- Sits between a work lamp's stem and the painted 4 mm steel plate that carries it, and spreads the stem's load.
- The stem has an M10 end that passes through the plate to a nut, and a shoulder only 14 across.
- The plate has an M4 thread 25 from the stem's axis.
- A hand or a branch may push the lamp sideways with 100 N, 88 above the shoulder.
- Outdoors and under water.
- Quantity: 160 a year.

A push of 100 N at 88 mm tips the stem with 8.8 N m. The stem pivots on its shoulder's edge, 7 mm from its axis, so the nut has to hold at least 1.3 kN. Round a hole of 10.5 that shoulder bears on a ring only 1.75 wide, which would cut into the paint and work the plate. A foot under it takes that pressure and doubles the thickness round the hole.

So the foot is a flat piece of 4 mm stainless 304, 47 × 28, laser cut with no bends. The stem's hole is 10.5. On one side the plate runs on to 34 from the stem, to take an M4 screw at 25 through a hole of 4.5. That screw keeps the foot from turning when the nut is tightened. The stem itself is held against turning only by the nut's clamping. Corners are rounded by 3.

CAD program (CadQuery, mm):

```python
"""Lamp foot."""

import cadquery as cq

CLEAR = {3: 3.4, 4: 4.5, 5: 5.5, 6: 6.6, 8: 9, 10: 11, 12: 13.5, 16: 17.5}
LAMP_FOOT_T = 4
LAMP_FOOT_SCREW = 25

foot = (
    cq.Workplane("XY")
    .box(LAMP_FOOT_SCREW + 9 + 13, 28, LAMP_FOOT_T, centered=(False, True, False))
    .translate((-LAMP_FOOT_SCREW - 9, 0, 0))
    .edges("|Z")
    .fillet(3)
)
foot = foot.cut(cq.Workplane("XY").circle(10.5 / 2).extrude(LAMP_FOOT_T))
foot = foot.cut(
    cq.Workplane("XY")
    .center(-LAMP_FOOT_SCREW, 0)
    .circle(CLEAR[4] / 2)
    .extrude(LAMP_FOOT_T)
)

result = foot
```
